This is the long front or rear member of a stone saw's tilting table frame, 3,200 x 2,000 mm outside; 120 a year. From the middle of its length, cross joists meet its inner side at 320 and 960 mm each way, and side members of the same section join its ends at the corners. On its top lies a 5 mm strip and then 24 timber slats, in 12 pairs at 269 mm pitch, 121 mm apart within a pair. An M6 screw through each slat ends in this member.

The front one also carries two slab stops, 767 mm each side of the middle. With the table upright each takes 9.8 kN, directed away from the joists and up to 180 mm above the member's centre. It is wet all day, and slats are often replaced.

The stops bend and twist the front member at once, which calls for a closed tube: 80 x 100 x 6 mm box in S235, sawn and painted.

A stop stands 193 mm from one joist and 447 mm from the next, so the moment is 9.8 x 0.193 x 0.447 / 0.64 = 1.3 kNm. With a modulus of 46 cm3 that is 29 MPa. The twist of 9.8 x 0.18 = 1.8 kNm adds 21 MPa of shear. Both are low, so one piece serves front and rear.

The ends are mitred at 45 degrees, 3,200 mm long outside and 3,040 mm inside. The corners then close, and no open tube end gathers slurry. The 6 mm wall gives each M6 screw one diameter of thread, so slats are changed from above without nuts. Their 24 holes go through the top wall only.

Water creeps in along these screws, and runs in while a slat is off. Without an outlet the tube would hold it and rust from inside, so three 10 mm drain holes go through the middle of the bottom wall: one at mid-length and one 1,400 mm to each side. None lies between the two joists that flank a stop, so the stresses above stand.

CAD program (CadQuery, mm):

```python
"""Table edge."""

import cadquery as cq

SIDES = (-1, 1)
TABLE_L = 3200
RUNNER = (80, 100, 6)
SLAT = (120, 60)
SLAT_PITCH = 269
SLAT_PAIRS = 12
DRAIN_D, DRAIN_XS = 10, (-1400, 0, 1400)  # let out the water that enters along the slats' screws


def row(count, pitch):
    return [(k - (count - 1) / 2) * pitch for k in range(count)]


SLAT_XS = [x + s * (SLAT[0] + 1) / 2 for x in row(SLAT_PAIRS, SLAT_PITCH) for s in SIDES]


def mirrored(half):
    """A symmetric outline from its right half."""
    return half + [(-x, y) for x, y in reversed(half)]


def box_section(length, w, h, wall):
    bore = cq.Workplane("XY").box(length, w - 2 * wall, h - 2 * wall).edges("|X").fillet(wall)
    return cq.Workplane("XY").box(length, w, h).edges("|X").fillet(2 * wall).cut(bore)


def mitred_runner(length):
    w = RUNNER[0]
    mitres = (
        cq.Workplane("XY")
        .polyline(mirrored([(length / 2 + w / 2, -w), (length / 2 - 1.5 * w, w)]))
        .close()
        .extrude(RUNNER[1], both=True)
    )
    return box_section(length, *RUNNER).intersect(mitres)


result = (
    mitred_runner(TABLE_L)
    .copyWorkplane(cq.Workplane("XY", origin=(0, 0, RUNNER[1] / 2)))
    .pushPoints([(x, 0) for x in SLAT_XS])
    .circle(6 / 2)
    .cutBlind(-RUNNER[2])
    .copyWorkplane(cq.Workplane("XY", origin=(0, 0, -RUNNER[1] / 2)))
    .pushPoints([(x, 0) for x in DRAIN_XS])
    .circle(DRAIN_D / 2)
    .cutBlind(RUNNER[2])
)
```
